Clear plastic hoods cover the live bars of a switch panel from above. They need props in mid-span, and three upright M8 rods of the bar supports end just below them.

- Each rod stands 16.2 mm out of its nut, which is 13 mm across flats.
- The hood's underside lies 30 mm above the nut's top face. It rests there loose and must not be scratched or pierced.
- Two hoods of 2 mm sheet weigh about 0.6 kg together, shared by the three props.
- Live bars run 20 mm to either side of the rod's axis, a little lower down. Whatever stands here should insulate and not feed a fire.
- The fitter puts it on from the side, before the hoods, and must be able to tighten it.
- Air inside is at 55 °C. Yearly number: 600.

The rod is already there, so the prop simply screws onto its end and stands on the nut. It carries about 0.6 × 9.81/3 = 2 N, so a thermoplastic is strong enough. I chose flame-retardant polyamide, which also covers the bare steel end among the live bars.

It is sawn from 17 mm hexagon rod and tapped. The hexagon gives fingers or a spanner a grip without any milling, and it covers the 13 mm nut. The length of 30 mm fills the height from nut to hood.

The M8 thread is 20 mm deep and the rod enters 16.2 mm, so the prop seats on the nut before the rod reaches the end of the thread. The hole is blind: about 4 mm of solid plastic stays above the drill's point. The hood lies on a closed, flat face and never touches steel.

The model, in FreeCAD:

```python
"""Hood rest. Caps a rod of the load bars' clamp; the screens' hoods lie on it."""

import FreeCAD as App
import Part
from FreeCAD import Vector
from math import cos, radians, sin, tan

HOOD_REST_L, PILLAR_HEX = 30, 17
PITCH = {3: 0.5, 4: 0.7, 5: 0.8, 6: 1, 8: 1.25, 12: 1.75, 22: 1.5}
TAP_DRILL = {3: 2.5, 4: 3.3, 5: 4.2, 6: 5, 8: 6.8, 12: 10.2}
BLIND_M8 = 20  # length of the M8 thread


def hexagon(flats):
    r = flats / 2 / cos(radians(30))
    points = [Vector(r * cos(radians(a)), r * sin(radians(a)), 0) for a in range(0, 360, 60)]
    return Part.Face(Part.makePolygon([*points, points[0]]))


def blind_thread(piece, d, length, z=0, way=-1):
    """Cuts a tapped hole from the face at z into the piece; the drill goes three pitches deeper."""
    core, deep = TAP_DRILL[d] / 2, length + 3 * PITCH[d]
    face, axis = Vector(0, 0, z), Vector(0, 0, way)
    thread = Part.makeCylinder(d / 2, length, face, axis)
    drill = Part.makeCylinder(core, deep, face, axis)
    tip = Part.makeCone(core, 0, core * tan(radians(31)), face + axis * deep, axis)
    return piece.cut(thread).cut(drill).cut(tip)


piece = hexagon(PILLAR_HEX).extrude(Vector(0, 0, HOOD_REST_L))
piece = blind_thread(piece, 8, BLIND_M8, way=1)

result = piece.removeSplitter()
Part.show(result)
```
